This housing closes the back of a 90 mm square motor. Measure backward from the stack's rear face; angles start at the cable side, seen from the stack.

- Stack: 98 mm round, cut to 89.6 across four flats and notched at 7.5 radius about the M8 bolts, 43 long.
- Four M4 x 60 screws with 0.5 washers, radius 44, at 30, 120, 210 and 300 degrees, reaching 8.5 into the front bracket.
- 4 mm spring pin, radius 44, 150 degrees, 6 deep.
- Bearing 10 x 30 x 9, front face at 5.5, then an 80 N wave spring, 2.5 high.
- Sensor board at 12.5: M3 at radius 31.5, 117, 177 and 237 degrees.
- Earth screw M3 at (32, -20.5), seat at 11.7.
- 9 mm cable, axis at 10.7, in a rubber grommet with a neck 13 wide for a 4 mm wall; clamp screws M3 at (36, ±10), seats at 11.5; the jacket rests at 14.7 between them.
- M8 bolts with 15 mm washers pass at ±36.77.

Indoors, IP40, body within 25. 12,000 a year.

So many posts and seats in one housing, 12,000 times a year, ask for a die casting; A380 fills 4 mm walls and floor well. The bracket reaches 19.5 mm behind the stack, with 0.7 degrees of draft outside and 1.5 inside.

Spigot, bearing seat and board posts are cut in one set-up, so the bearing runs true to the stack. The spigot is 98.05 mm and laps over the sheets by 1.5 mm. Bearing and spring need a seat floor at 5.5 + 9 + 2.5 = 17 mm, which leaves 2.5 mm of metal behind it.

The M4 heads bear 8 mm behind the stack, in 9.2 mm pockets, and stay below the rear face. Screw holes in the 7 mm posts are blind and end 1 mm short of the outside, which keeps the back closed. Corner notches of 7.5 mm radius let the M8 bolts by. The cable's notch is a U, open toward the stack, so the die forms it in its normal pull.

CAD program (CadQuery, mm):

```python
"""Rear bracket.

z = 0 is the gearmotor's mounting face: the stack's rear face lies at z = -105.5, and backward is -z. x points toward the cable.
"""

import math
import cadquery as cq

FRAME = 90
BOLT_CIRCLE = 104  # four M8 mounting bolts, PCD 104
BOLT_XY = BOLT_CIRCLE / 2 * math.cos(math.radians(45))
STACK_FRONT = -62.5
SHEET = 0.5
SHEETS = 86  # nominal: the stack is counted to its height under the press, 43 +-0.25
STACK_BACK = STACK_FRONT - SHEETS * SHEET
MOTOR_BACK = -125
DRAFT_OUT = 0.7
DRAFT_IN = 1.5
DRAFT_PIN = 2.5
STOCK = 0.6  # on machined faces
LEAD_IN = 0.5
CAST_FILLET, PIN_FILLET, RIB_FILLET = 1, 0.6, 0.8
RIB_T, RIB_DRAFT = 3, 3
B6200 = (10, 30, 9)
M3 = (3, 0.5)
M4_CLEAR = 4.5


def polar(radius, angle):
    return radius * math.cos(math.radians(angle)), radius * math.sin(math.radians(angle))


NOTCH_R = 7.5  # about each bolt: for an ISO 4762 M8 head on an ISO 7092 washer, and its key; the nuts go behind the machine's plate
LOBE_R = 5
STACK_D = 98
SPIGOT_D, SPIGOT_H = STACK_D + 0.05, 1.5
BRACKET_WALL = 4
TIES = [polar(44, 30 + 90 * k) for k in range(4)]
RIM_BOSS_D, TIE_BOSS_D = 9, 12.4  # round a thread or pin, and round a tie screw's head
BOND_AT = polar(44, 150)
BOND_PIN = (4, 50, 0.5, 0.5)
BOND_HOLE = 7.5
BOND_POCKET_D, BOND_POCKET_FLOOR = 5.5, -116  # cores its boss from behind
TIE_SEAT, TIE_POCKET_D = -113.5, 9.2
REAR_FLOOR, REAR_HUB = -121, -112
REAR_BEARING = -111  # its inner face
WAVE = (24.4, 29.6, 0.35, 2.5)  # bore, outside, sheet, working height
REAR_SEAT = REAR_BEARING - B6200[2] - WAVE[3]
REAR_EDGE = 1
REAR_RIBS, REAR_RIB_H = (60, 150, 210, 280), 1.5
POST_D, POST_TOP = 7, -118
SENSOR_MIDDLE = 177  # 18 degrees, or 90 electrical, from the axis of phase U at 195
POST_RADIUS, POST_ANGLES = 31.5, [SENSOR_MIDDLE + a for a in (-60, 0, 60)]
POSTS = [polar(POST_RADIUS, a) for a in POST_ANGLES]
POST_THREAD_END, POST_DRILL_END = -123.2, -124
EARTH_AT = (32, -20.5)
EARTH_TOP = -117.2
CABLE_AT = -116.2  # where it leaves the rear bracket, behind the coils
CABLE_NOTCH, CABLE_NOTCH_FROM = 12.5, 40.3
CLAMP_AT, CLAMP_SPAN, CLAMP_SEAT = 36, 20, -117
CLAMP_SCREWS = [(CLAMP_AT, side * CLAMP_SPAN / 2) for side in (1, -1)]
CLAMP_RIB_W, CLAMP_RIB_H = 2.5, 0.8

OUTERMOST = ">X or <X or >Y or <Y"


def slope(length, degrees):
    return length * math.tan(math.radians(degrees))


def turned(*points):
    """A solid of revolution, from (diameter, z) corners, whose first and last corners are joined to the axis."""
    section = [(0, points[0][1]), *[(d / 2, z) for d, z in points if d], (0, points[-1][1])]
    return cq.Workplane("XZ").polyline(section).close().revolve(360, (0, 0, 0), (0, 1, 0))


def placed(solid, places):
    """Copies of a solid at several places."""
    return cq.Workplane("XY").pushPoints(places).eachpoint(lambda loc: solid.val().moved(loc))


def core_pin(d, start, end, angle=DRAFT_PIN):
    """The room that a pin forms from behind: d across at start, narrowing toward its rounded tip."""
    return turned((d, start), (d - 2 * slope(end - start, angle), end)).edges(">Z").fillet(PIN_FILLET)


def hub(d, top, root):
    """A cast boss, d across at its top, that blends into the floor at root."""
    foot = d + 2 * slope(top - root, DRAFT_IN)
    wide = foot + 2.2 * CAST_FILLET
    return (
        turned((d, top), (foot, root), (wide, root), (wide, root - 0.2))
        .edges("%CIRCLE")
        .edges(cq.selectors.RadiusNthSelector(1))
        .fillet(CAST_FILLET)
    )


def seat(d, mouth, floor, lead=LEAD_IN):
    """A bored seat with its lead-in."""
    return turned((d + 2 * lead, mouth + 1), (d + 2 * lead, mouth), (d, mouth - lead), (d, floor))


def tapped(thread, mouth, full_end, drill_end):
    """A blind tapped hole."""
    d, core = thread[0], thread[0] - thread[1]
    return turned((d, mouth), (d, full_end), (core, full_end), (core, drill_end))


def notched_square(half, radius):
    """A square with its four corners cut back for the mounting bolts' heads."""
    arm = BOLT_XY - radius
    return (
        cq.Sketch()
        .rect(2 * half, 2 * arm)
        .rect(2 * arm, 2 * half)
        .clean()
        .vertices(f"not({OUTERMOST})")
        .fillet(radius)
        .reset()
    )


def bracket_outline():
    return notched_square(FRAME / 2, NOTCH_R).vertices(OUTERMOST).fillet(LOBE_R).reset()


def bracket_room():
    """The inside of a bracket where it meets the stack."""
    inner = BOLT_XY - 0.1  # only the corners between bosses and notches lie within this
    return (
        notched_square(FRAME / 2 - BRACKET_WALL, NOTCH_R + BRACKET_WALL)
        .push(TIES)
        .circle(TIE_BOSS_D / 2, mode="s")
        .reset()
        .push([BOND_AT])
        .circle(RIM_BOSS_D / 2, mode="s")
        .reset()
        .clean()
        .vertices(cq.selectors.BoxSelector((-inner, -inner, -1), (inner, inner, 1)))
        .fillet(2)
        .reset()
        .vertices(OUTERMOST)
        .fillet(4)
        .reset()
    )


def drafted(outline, z, height, angle):
    """A prism on a level outline that narrows by its draft; height is signed."""
    return cq.Workplane("XY", origin=(0, 0, z)).placeSketch(outline).extrude(height, taper=angle)


def rib(start, end, root, height):
    """A rib along x that blends into a floor."""
    foot = RIB_T / 2 + slope(height, RIB_DRAFT)
    wide = foot + 1.1 * RIB_FILLET
    half = [(RIB_T / 2, root + height), (foot, root), (wide, root), (wide, root - 0.2)]
    return (
        cq.Workplane("YZ", origin=(start, 0, 0))
        .polyline(half + [(-y, z) for y, z in reversed(half)])
        .close()
        .extrude(end - start)
        .edges("|X")
        .edges()
        .filter(lambda e: abs(abs(e.Center().y) - foot) < 0.01)
        .fillet(RIB_FILLET)
    )


def grommet_way():
    """The notch for the cable, through the rear bracket's wall."""
    top, r = STACK_BACK + STOCK, CABLE_NOTCH / 2
    flare = slope(top - CABLE_AT, DRAFT_IN)
    return (
        cq.Workplane("YZ", origin=(CABLE_NOTCH_FROM, 0, 0))
        .moveTo(-r, CABLE_AT)
        .lineTo(-r - flare, top)
        .lineTo(r + flare, top)
        .lineTo(r, CABLE_AT)
        .threePointArc((0, CABLE_AT - r), (-r, CABLE_AT))
        .close()
        .extrude(3 * BRACKET_WALL)
    )


def rear_bracket_casting():
    rim = STACK_BACK + STOCK
    room = drafted(bracket_room(), rim, REAR_FLOOR - rim, DRAFT_IN).faces("<Z").edges().fillet(CAST_FILLET)
    bracket = (
        drafted(bracket_outline(), rim, MOTOR_BACK - rim, DRAFT_OUT)
        .faces("<Z")
        .edges()
        .fillet(REAR_EDGE)
        .union(drafted(bracket_outline(), rim, SPIGOT_H - STOCK, DRAFT_PIN))
        .cut(room)
        .union(hub(B6200[1] + 6, REAR_HUB, REAR_FLOOR))
        .union(placed(hub(POST_D, POST_TOP + STOCK / 2, REAR_FLOOR), POSTS))
        .union(placed(hub(POST_D, EARTH_TOP + STOCK / 2, REAR_FLOOR), [EARTH_AT]))
    )
    # the clamp's posts, joined to the wall, and the rib that bites the jacket
    bracket = (
        bracket.union(placed(hub(POST_D, CLAMP_SEAT, REAR_FLOOR), CLAMP_SCREWS))
        .union(placed(rib(0, FRAME / 2 - 2 - CLAMP_AT, REAR_FLOOR, CLAMP_SEAT - REAR_FLOOR), CLAMP_SCREWS))
        .union(
            cq.Workplane("XY", origin=(CLAMP_AT, 0, REAR_FLOOR))
            .rect(CLAMP_RIB_W, CLAMP_SPAN)
            .extrude(CLAMP_RIB_H, taper=30)
        )
    )
    rear_rib = rib(B6200[1] / 2, FRAME / 2 - 2, REAR_FLOOR, REAR_RIB_H)
    for angle in REAR_RIBS:
        bracket = bracket.union(rear_rib.rotate((0, 0, 0), (0, 0, 1), angle))
    return (
        bracket.cut(placed(core_pin(TIE_POCKET_D, MOTOR_BACK, TIE_SEAT), TIES))
        .cut(placed(core_pin(BOND_POCKET_D, MOTOR_BACK, BOND_POCKET_FLOOR), [BOND_AT]))
        .cut(grommet_way())
    )


bracket = (
    rear_bracket_casting()
    .cut(seat(SPIGOT_D, STACK_BACK + SPIGOT_H, STACK_BACK, 0.3))
    .cut(seat(B6200[1], REAR_HUB, REAR_SEAT))
    .cut(placed(turned((M4_CLEAR, STACK_BACK), (M4_CLEAR, MOTOR_BACK)), TIES))
)
for places, top in ((POSTS, POST_TOP), ([EARTH_AT], EARTH_TOP)):
    bracket = bracket.cut(placed(turned((POST_D + 1, top), (POST_D + 1, top + 1)), places))
for places, top in ((POSTS, POST_TOP), ([EARTH_AT], EARTH_TOP), (CLAMP_SCREWS, CLAMP_SEAT)):
    bracket = bracket.cut(placed(tapped(M3, top, POST_THREAD_END, POST_DRILL_END), places))

d, floor = BOND_PIN[0], STACK_BACK - BOND_HOLE
bond_hole = turned((d + 2 * LEAD_IN, STACK_BACK), (d, STACK_BACK - LEAD_IN), (d, floor), (0, floor - slope(d / 2, 20)))

result = bracket.cut(placed(bond_hole, [BOND_AT]))
```
